A water pump sits in a pocket under a robot's tank, and this cover closes the pocket, lets the pump be changed, guides its 3 mm outlet tube to the mop below and lets stray water out. From the rear right corner of the opening, which is 32.8 mm front to back and 49 mm across, the tube comes down 4 mm forward and 16 mm left, and a boss for a 2.2 mm screw with a 4.2 mm head stands 8 mm forward and 27 mm left, its face 4 mm above the tank's underside; four ribs along the side edges end 2 mm above that underside. At the front a slot of 14.6 mm, centred 10 mm left of the corner, runs on through the tank's 2.2 mm wall and must be closed at the bottom too, and nothing may hang more than 0.5 mm below the tank; yearly number 50,000.

It is a splash cover with hardly any load, so a 2 mm ABS plate does. It lies on the four ribs, flush with the tank's underside, with 0.25 mm of play all round.

A tongue 14 mm wide closes the slot and stops 0.1 mm short of the tank's front, so it can't foul the bay.

One screw holds it. A raised pad meets the boss 4 mm up. That gives depth for a 2.2 mm recess, in which the head disappears, with 1.8 mm of plastic under it.

The tube ends in a 3 mm hole. Two 5 mm holes near the rear corners drain the pocket, so that a weeping hose joint doesn't drown the pump. Surface tension can hold back 4 × 0.072 N/m / (1000 kg/m³ × 9.81 m/s² × 0.002 m) = 15 mm of water above a 2 mm hole's lower end, and the pump's motor begins 9 mm above the hatch's underside. A 5 mm hole holds back 6 mm at most, and leaves 1.25 mm of plastic to the plate's edges. All holes run straight through, and the mould needs no slides.

The part in build123d (millimetres):

```python
"""Pump hatch. One screw opens the pump's pocket. The pump's outlet tube ends in a hole above the mop, and two more holes drain the pocket.
X is forward, Y is left and Z is up; the opening's rear right corner, at the tank's underside, lies at (-93, -10, 42.5)."""

from math import radians, tan
from build123d import *

DRAFT = 0.7
WALL = 2.0
LEAN = tan(radians(DRAFT))
S_CLEAR = 2.5
S_HEAD = 4.6
BIN_FRONT = -58
TANK_Z = 42.5
TANK_FLOOR = TANK_Z + WALL
POCKET = (-93, BIN_FRONT - 2.2, -10, 39)
NOZZLE = (-89, 6)
HATCH_SCREW = (-85, 17)
HOSE_D = 3
DRAIN_D = 5  # in a 2 mm hole, surface tension could hold water back as high as the pump's motor


def poly(*points, r=0):
    face = Face(Wire.make_polygon([Vector(*p) for p in points]))
    return face.fillet_2d(r, face.vertices()) if r else face


def rect(x0, x1, y0, y1, r=0):
    (x0, x1), (y0, y1) = sorted((x0, x1)), sorted((y0, y1))
    return poly((x0, y0), (x1, y0), (x1, y1), (x0, y1), r=r)


def disc(r, x=0, y=0):
    return Face(Wire.make_circle(r, Plane((x, y, 0))))


def straight(face, z0, z1):
    return Solid.extrude(Pos(0, 0, z0) * face, Vector(0, 0, z1 - z0))


def block(x0, x1, y0, y1, z0, z1):
    return straight(rect(x0, x1, y0, y1), z0, z1)


def rod(x, y, d, z0, z1):
    return straight(disc(d / 2, x, y), z0, z1)


def boss(x, y, d, root, tip):
    """A drafted pin, or the hole that one leaves: d across at its tip."""
    return Solid.make_cone(d / 2 + LEAN * abs(tip - root), d / 2, abs(tip - root), Plane((x, y, root), z_dir=(0, 0, 1 if tip > root else -1)))


def join(*solids):
    add(list(solids))


def cut(*solids):
    add(list(solids), mode=Mode.SUBTRACT)


def pocket_room(grow=0):
    x0, x1, y0, y1 = POCKET
    return rect(x0 - grow, x1 + min(grow, 1.2), y0 - grow, y1 + grow, 1 + grow)


with BuildPart() as hatch:
    join(straight(pocket_room(-0.25), TANK_Z, TANK_FLOOR), block(POCKET[1] - 1, BIN_FRONT - 0.1, -7, 7, TANK_Z, TANK_FLOOR),
         boss(*HATCH_SCREW, S_HEAD + 3, TANK_FLOOR, TANK_FLOOR + WALL))
    cut(rod(*HATCH_SCREW, S_HEAD, TANK_Z, TANK_FLOOR + 0.2), rod(*HATCH_SCREW, S_CLEAR, TANK_Z, TANK_FLOOR + 3), rod(*NOZZLE, HOSE_D, TANK_Z, TANK_FLOOR),
        *[rod(NOZZLE[0], y, DRAIN_D, TANK_Z, TANK_FLOOR) for y in (POCKET[2] + 4, POCKET[3] - 4)])

result = hatch.part
```
